Design the pull rod that loads the return spring of a pair of pliers, 20,000 a year. Seen with the pliers open, x right and y toward the jaws, it hangs on a 4.47 mm screw, the datum, between cheeks 8 mm apart, and runs to a seat with a 1.9 × 4.2 mm slot at (7.0, -47.3), where its line leans 20.5° to the right of straight back; it then passes down a coil 39 mm long and 4.3 mm inside, and holds a 1.2 mm thick collar at the far end, whose hole is 1.7 × 2.0 mm. Closing pulls it 5.4 mm forward against up to 69 N, past a boss of about 5 mm radius round a screw at (-12.4, -6.5), and a snag of 25 N sideways at the collar must not leave it bent.

Pull is no problem: 69 N on a tail of 3 × 1.5 mm is 15 MPa, and the kink adds about 90 MPa in bending. The snag decides. At the collar, 39 mm from the seat, 25 N bends the tail to 25 × 39/1.125 = 870 MPa, far above what soft strip bears. So the rod is stamped from 1.5 mm DC01 and case-hardened, which should let it spring back; this is to be tested.

The front is folded into a channel 7.5 mm wide, whose two ears straddle the screw. That keeps the rod central between the cheeks, with 0.25 mm a side. The ears taper toward the rear, and the 4.6 mm holes are drilled through both after folding.

Behind the channel the strip narrows to the tail and kinks by 18.5° to line up with the coil. The tail ends in a 1.8 mm tenon with a shoulder on each side. Its tip is kept soft, so that it can be peened to a 3 mm head over the collar. Nickel plating protects the rest.

The model, in FreeCAD:

```python
"""Spring rod."""

import math

import FreeCAD as App
import Part
from FreeCAD import Vector

WIDTH = 11
SMALL = dict(hole=4.5, head=5.6, high=2.2, slot=1, grip=WIDTH, take_up=0.2, thread=3.5, pitch=0.6, relief=2.7, flats=6)  # M3.5
ROD_PIN = Vector(12.4, 6.5, 0)
SEAT_AT, SPRING_LEAN = Vector(19.4, -40.8, 0), 20.5
SPRING_FITTED = 39
ROD_SHEET, ROD_WIDTH, ROD_LEAN, ROD_EYE_R = 1.5, 7.5, 2, 4
ROD_BEND_R = 0.75
ROD_HOLE, ROD_FLANGE, KINK_AHEAD, KINK_R = SMALL["hole"] + 0.1, 36, 2.5, 2
TAIL_W = ROD_WIDTH - 2 * (ROD_BEND_R + ROD_SHEET)
TENON_W, PEEN_D, PEEN_H = 1.8, 3, 0.5
PLATE = 1.2  # seat and collar


def polar(length, angle):
    return Vector(length * math.cos(math.radians(angle)), length * math.sin(math.radians(angle)), 0)


SPRING_WAY = polar(1, SPRING_LEAN - 90)
KINK_AT, KINK = SEAT_AT - SPRING_WAY * KINK_AHEAD, SPRING_LEAN - ROD_LEAN
PIN_FROM_KINK = ROD_PIN - KINK_AT
ROD_EYE = polar(PIN_FROM_KINK.x, -ROD_LEAN) + polar(PIN_FROM_KINK.y, 90 - ROD_LEAN)
TAIL_L = KINK_AHEAD + SPRING_FITTED
FLANGE = [(-ROD_SHEET / 2 - ROD_BEND_R, ROD_EYE.y + ROD_EYE_R, 0), (ROD_EYE.x - ROD_EYE_R - 0.4, ROD_EYE.y + ROD_EYE_R, ROD_EYE_R),
          (-5, ROD_EYE.y + ROD_EYE_R - ROD_FLANGE, 2), (-ROD_SHEET / 2 - ROD_BEND_R, ROD_EYE.y + ROD_EYE_R - ROD_FLANGE, 0)]


def prism(points, height):
    """A polygon in XY, extruded to half the height on each side."""
    face = Part.Face(Part.makePolygon(points + points[:1]))
    face.translate(Vector(0, 0, -height / 2))
    return face.extrude(Vector(0, 0, height))


def round_corner(solid, corner, radius):
    """Fillet the upright edge of a prism at that corner."""
    edge = min(solid.Edges, key=lambda e: e.CenterOfMass.distanceToPoint(corner))
    return solid.makeFillet(radius, [edge])


def channel_bar(inset):
    """A bar along the flanges, rounded where the sheet bends."""
    right, width = ROD_SHEET / 2 - inset, ROD_WIDTH - 2 * inset
    bar = Part.makeBox(20, ROD_FLANGE, width, Vector(right - 20, FLANGE[3][1], -width / 2))
    bends = [e for e in bar.Edges if e.BoundBox.YLength > 1 and e.CenterOfMass.x > right - 1]
    return bar.makeFillet(ROD_BEND_R + ROD_SHEET - inset, bends)


def rod_strip(tenon):
    """The rod before its end is peened, about its kink: a channel that straddles the screw, and a flat tail."""
    front, back = FLANGE[0][1], FLANGE[3][1]
    (top_x, top_y, top_r), (low_x, low_y, low_r) = FLANGE[1:3]
    top, low = Vector(top_x, top_y, 0), Vector(low_x, low_y, 0)
    outline = prism([Vector(2, front, 0), top, low, Vector(2, back, 0)], 2 * WIDTH)
    outline = round_corner(outline, top, top_r)
    outline = round_corner(outline, low, low_r)
    eye = Part.makeCylinder(ROD_HOLE / 2, 2 * WIDTH, Vector(ROD_EYE.x, ROD_EYE.y, -WIDTH))
    channel = channel_bar(0).cut(channel_bar(ROD_SHEET)).common(outline).cut(eye)

    half = ROD_SHEET / 2
    tail_end, across = polar(TAIL_L, KINK - 90), polar(half, KINK)
    inner = polar(half / math.cos(math.radians(KINK / 2)), KINK / 2)
    outer = inner * -1
    tail = prism([Vector(-half, back, 0), Vector(half, back, 0), inner, tail_end + across, tail_end - across, outer], TAIL_W)
    tail = round_corner(tail, inner, KINK_R)
    tail = round_corner(tail, outer, KINK_R + ROD_SHEET)

    tenon_end = Part.makeBox(ROD_SHEET, tenon, TENON_W, Vector(-half, -TAIL_L - tenon, -TENON_W / 2))
    tenon_end.rotate(Vector(0, 0, 0), Vector(0, 0, 1), KINK)
    return channel.multiFuse([tail, tenon_end])


# peened over the collar
peen = Part.makeCylinder(PEEN_D / 2, PEEN_H, polar(TAIL_L + PLATE, KINK - 90), polar(1, KINK - 90))

result = rod_strip(PLATE).fuse(peen).removeSplitter()
Part.show(result)
```
